A lithium pack hangs under a robot's aluminium deck, held up by two straps. It still needs something between pack and deck that insulates it and stops it sliding lengthwise.

Datum: the deck's underside at the pack's middle. The pack is 168 long, 76 wide and weighs 1.8 kg. A 40 × 140 mm foam pad is glued to its top and is 2 mm thick once the straps are tight.

The deck is 2 mm thick, with M3 clearance holes on the centre line, 88.5 mm ahead and behind; M3 × 10 screws come down through them. The straps' legs stand 77 mm apart. The deck's front bend begins 94 mm ahead, and a cable grommet 96 mm behind.

In a collision, with the robot nose down, the pack pushes lengthwise with about 60 N. Dry and warm inside; ten a year.

The part must insulate, slide easily when the pack is changed and never chafe its sleeve. HDPE does all that and costs little as sheet.

It is a shallow tray, 185 × 76 mm and 8 mm thick, which fits between the straps' legs with 1 mm to spare. A recess 169 mm long gives the pack 1 mm of play and leaves a 1.5 mm floor against the deck. The floor carries no load but the pad's pressure, so it can be thin and keep the pack high.

The full 8 mm remain as a lip at each end. With floor and pad, the pack starts 3.5 mm down, so each lip covers 4.5 mm of its end. The 60 N spread over 76 mm of lip hardly stress it.

Each lip is 8 mm long with its M3 thread in the middle. The screws pass 2 mm of deck and use all 8 mm of plastic. Recess and outline are milled from one side.

The part in CadQuery (millimetres):

```python
"""Battery seat. It keeps the pack off the metal deck, and its lips hold it lengthwise.
Drawn upside down: z = 0 lies against the deck's underside, and z points down to the pack."""

import cadquery as cq

SIDES = (1, -1)
BATTERY_W = 76
BATTERY_L = 168
SEAT_T, SEAT_FLOOR, SEAT_LIP, SEAT_ROOM = 8, 1.5, 8, BATTERY_L + 1  # the battery's seat

SEAT_SCREW_Y = (SEAT_ROOM + SEAT_LIP) / 2
SEAT_SCREW = 3

seat = (
    cq.Workplane("XY")
    .box(BATTERY_W, SEAT_ROOM + 2 * SEAT_LIP, SEAT_T, centered=(True, True, False))
    .faces(">Z")
    .workplane()
    .pushPoints([(0, side * SEAT_SCREW_Y) for side in SIDES])
    .hole(SEAT_SCREW)
)
room = (
    cq.Workplane("XY")
    .workplane(offset=SEAT_FLOOR)
    .box(BATTERY_W, SEAT_ROOM, SEAT_T, centered=(True, True, False))
)

result = seat.cut(room)
```
